Please design the plug that closes the spring end of a hydraulic pilot valve and backs up its return spring.

All depths run from the body's end face:

- The body has an M18 × 1 thread down to 12 mm. Its mouth is 20 mm wide and 3.3 mm deep, for a 16 × 2.5 mm O-ring.
- The spring is 9.5 mm outside. It starts on a washer 13.2 mm inside the face and must be 21 mm long when fitted, where it gives 14 N.
- When the valve shifts, that 16 mm washer moves out to 10.2 mm inside the face. It must not touch the plug, because the magnet has to seat first.

The chamber holds drain oil at up to 206 bar. The outside sees oil splash in a machine hall. A fitter must be able to remove the plug with an ordinary spanner. Yearly need: 3,000.

The spring sets the inside of this plug. A 21 mm spring that starts 13.2 mm inside the body ends 7.8 mm outside it, so the spring hole runs out into the head. It is 10.5 mm wide, 0.5 mm clear of the spring all round, and 5.2 mm of steel closes it.

The nose is 9.4 mm long and stays 0.8 mm short of the shifted washer.

At 206 bar the oil pushes with π/4 × 20² × 20.6 = 6.5 kN. The weakest section is the O-ring seat, 16 mm outside and 10.5 mm inside. The oil loads it to at most 6,500/114 = 57 MPa. In the 20 mm mouth that seat squeezes the 2.5 mm cord to 2 mm, or 20%.

A 25 mm flange stops the plug on the body's face, and the head is a 22 mm hexagon. I turn it from 11SMnPb30 bar, which cuts freely, mill the hexagon and blacken it.

CAD program (build123d, mm):

```python
"""End plug."""

from build123d import *

NOSE_RING = (16, 2.5)
CHAMBER_DEPTH = 14
GLAND_DEPTH = 3.3
PILOT_STROKE = 3
WASHER_T = 0.8
SPRING_L = 21
NOSE_D = 18
NOSE_BORE = 10.5
NOSE_L = CHAMBER_DEPTH - PILOT_STROKE - WASHER_T
FLANGE_D, FLANGE_T, END_PLUG_AF, END_PLUG_L = 25, 3, 22, 13
END_PLUG_NOSE = NOSE_L - 0.8  # the armature seats before the washer meets the plug
END_PLUG_CHAMFER = [(FLANGE_D, END_PLUG_L - 1), (END_PLUG_AF - 0.5, END_PLUG_L)]
SPRING_FLOOR = WASHER_T + SPRING_L - CHAMBER_DEPTH


def turned(*outline):
    """A solid of revolution about z, from (diameter, z) corners."""
    with BuildPart() as piece:
        with BuildSketch(Plane.XZ):
            Polygon(*[(d / 2, z) for d, z in outline], align=None)
        revolve(axis=Axis.Z)
    return piece.part


def nose(length):
    return [(NOSE_BORE, -length), (NOSE_D - 1.6, -length), (NOSE_D, 0.8 - length), (NOSE_D, -GLAND_DEPTH),
            (NOSE_RING[0], -GLAND_DEPTH), (NOSE_RING[0], 0), (FLANGE_D, 0)]


with BuildPart() as plug:
    add(turned(*nose(END_PLUG_NOSE), *END_PLUG_CHAMFER, (0, END_PLUG_L), (0, SPRING_FLOOR), (NOSE_BORE, SPRING_FLOOR)))
    with BuildSketch(Plane.XY.offset(FLANGE_T)):
        Circle(FLANGE_D)
        RegularPolygon(END_PLUG_AF / 2, 6, major_radius=False, mode=Mode.SUBTRACT)
    extrude(amount=END_PLUG_L, mode=Mode.SUBTRACT)

result = plug.part
```
